Twelve of these raise a sheet of display glass off a vacuum table. Each stands on a flat arm 15 mm thick, held by an M5 screw from below. It passes through a slot 18 mm wide in the table, whose upper face is 108 mm above the arm when the lift is down; the tip must then lie 3 mm under that face. The sheet weighs 10 kg with its carrier and may rest on only three tips at first, about 33 N each. Tips must not scratch the glass. We need 144 a year.

Glass calls for a tip softer than itself, and acetal is that, while it stays stiff and turns cleanly. The pin is a length of 12 mm rod, which leaves 3 mm to each side in the 18 mm slot.

Its length follows from the parked position: 108 - 3 = 105 mm. The upper edge is rounded at 4 mm, so no corner meets a sheet that comes down askew. A flat 4 mm across remains on top; 33 N on it makes 2.6 MPa, which acetal bears easily. The foot is faced square and has a blind M5 thread 13 mm deep. An M5 x 25 screw through the arm engages 10 mm of it. A worn pin is changed with that one screw.

The part in CadQuery (millimetres):

```python
"""Lift pin."""

import cadquery as cq

PITCH = {3: 0.5, 4: 0.7, 5: 0.8, 6: 1, 8: 1.25, 10: 1.5, 12: 1.75, 16: 2}
TAP_DEPTH = {3: 8, 4: 10, 5: 13, 6: 15, 8: 20, 10: 25, 12: 28, 16: 36}

PLATE_T = 25
TABLE_Z = 998
POST_H = 210
CHUCK_Z = TABLE_Z + PLATE_T + POST_H
LIFT_HEAD_H = 110
LIFT_HEAD_Z = 985
SPINE_H = 40
SPINE_Z = LIFT_HEAD_Z + LIFT_HEAD_H
PIN_ARM_T = 15
PIN_D = 12
PIN_Z = SPINE_Z + SPINE_H + PIN_ARM_T
PIN_L = CHUCK_Z + PLATE_T - PIN_Z - 3  # the tip parks 3 under the vacuum table's upper face, which lies at CHUCK_Z + PLATE_T


def tapped_hole(body, face, d, depth=None):
    """Blind thread, drilled three pitches deeper."""
    depth = depth or TAP_DEPTH[d]
    body = body.faces(face).workplane(origin=(0, 0, 0)).hole(d, depth)
    return body.faces(face).workplane(origin=(0, 0, 0)).hole(d - PITCH[d], depth + 3 * PITCH[d])


pin = cq.Workplane("XY").circle(PIN_D / 2).extrude(PIN_L).faces(">Z").edges().fillet(PIN_D / 3)
pin = tapped_hole(pin, "<Z", 5)

result = pin
```
